- Job: the bearing in the ankle joint of a walking exoskeleton, between a steel foot stirrup and a hardened pivot.
- Stirrup: hole reamed to 20 mm through a head 6 mm thick. The bearing stays fixed in it.
- Pivot: ground to 15.98 mm, on the same axis.
- A thrust washer lies on each face of the head: 20.2 mm bore, 36 mm outside, 1.5 mm thick. The bearing centres both. Head and washers run in a slot 9.2 mm wide, and the thinnest pack measures 8.89 mm.
- Radial load 3.1 kN at each step, swinging 15° each way.
- The foot also tilts the joint with 53 N m. The washers must take this, not the bearing's edges.
- Packed with grease; some damp and dirt.
- Yearly need: 200.

Slow swinging under a high load, in grease, suits a plain bush of phosphor bronze, turned from bar. The projected pressure is 3,100 / (16 × 8.8) = 22 MPa.

The outside is 20.04 mm, a press fit in the 20 mm hole. Pressing closes the bore by an estimated 0.034 mm, so I turn it to 16.10 mm. That leaves about 0.09 mm on the pivot.

This clearance is deliberate. The washers' 0.2 mm of end play lets the stirrup tilt 0.2 / 36, or 0.3°; with the thinnest pack the play is 0.31 mm and the tilt 0.5°. The bush, 8.2 mm long between its chamfers, can tilt 0.6° before its edges touch. So the washers meet the slot first and carry the 53 N m.

At 8.8 mm the bush stands 1.4 mm out of each face and centres the washers, yet stays below the thinnest pack of 8.89 mm. That spares only 0.045 mm at each end, so the bush must be pressed in against a stop that leaves 1.4 mm standing out; off centre by more, it could rub on the slot. Chamfers of 0.3 mm lead it into the hole and the pivot into it.

The part in CadQuery (millimetres):

```python
"""Ankle bush."""

import cadquery as cq

PIVOT_D = 16
BUSH_D = 20
BUSH_L = 8.8
ANKLE_BUSH = (PIVOT_D + 0.1, BUSH_D + 0.04, BUSH_L)  # the bore closes as the bush is pressed in


def sleeve(bore, outside, length, edge=0.3):
    part = cq.Workplane("XY").circle(outside / 2).circle(bore / 2).extrude(length)
    if edge:
        part = part.faces("<Z or >Z").edges().chamfer(edge)
    return part


result = sleeve(*ANKLE_BUSH)
```
